One of the pillars that hold a racing quadcopter's top deck above its mid plate.

- The plates' facing surfaces are 23 mm apart.
- From below, an M3 screw enters by 5.5 mm; from above, another enters by 6.5 mm.
- The deck comes off whenever the boards need work, so the upper thread is used often.
- At four of the six places, motor wires pass 3.2 mm from the post's axis.
- At the two rear places, a printed antenna holder must grip the post by springing over it.
- Crashes load it sideways; thrust loads are small.
- Need: 1,800 a year.

Two screws meet this post from opposite ends, so each end gets its own blind M3 thread, 8 mm deep. That covers the 5.5 and 6.5 mm of engagement with some to spare. The drillings end in points 1.5 mm apart, so the middle stays solid.

The stock is 5 mm hexagon brass, C360. It needs only sawing, facing, chamfering, drilling and tapping, and its threads stand repeated opening. At about 3.1 g a post it is heavier than aluminium, which I accept for the threads.

The flats take a spanner while the screws are tightened. The corners are 5.8 mm across, which gives a springing collar something to grip and still clears the wires at 3.2 mm from the axis. Both ends have 0.4 mm chamfers, which also lead a collar on.

CAD program (OpenSCAD, mm):

```openscad
// Post.

$fn = 96;

POST_L = 23;
POST_AF = 5;
POST_THREAD = 8;
POST_DRILLED = 10;
POST_CORE = 2.5;
POST_CHAMFER = 0.4;

eps = 0.01;

// Hexagon bar with turned chamfers.
module hex_bar(length) {
    corner = POST_AF / sqrt(3) + 0.01;
    intersection() {
        cylinder(h = length, r = POST_AF / sqrt(3), $fn = 6);
        rotate_extrude()
            polygon([
                [0, 0],
                [corner - POST_CHAMFER, 0],
                [corner, POST_CHAMFER],
                [corner, length - POST_CHAMFER],
                [corner - POST_CHAMFER, length],
                [0, length]
            ]);
    }
}

// Threaded hole with its drilled core, going up from z = 0.
module hole() {
    point = POST_CORE / 2 / tan(59);
    rotate_extrude()
        polygon([
            [0, -eps],
            [1.5, -eps],
            [1.5, POST_THREAD],
            [POST_CORE / 2, POST_THREAD],
            [POST_CORE / 2, POST_DRILLED],
            [0, POST_DRILLED + point]
        ]);
}

difference() {
    hex_bar(POST_L);
    hole();
    translate([0, 0, POST_L])
        mirror([0, 0, 1])
            hole();
}
```
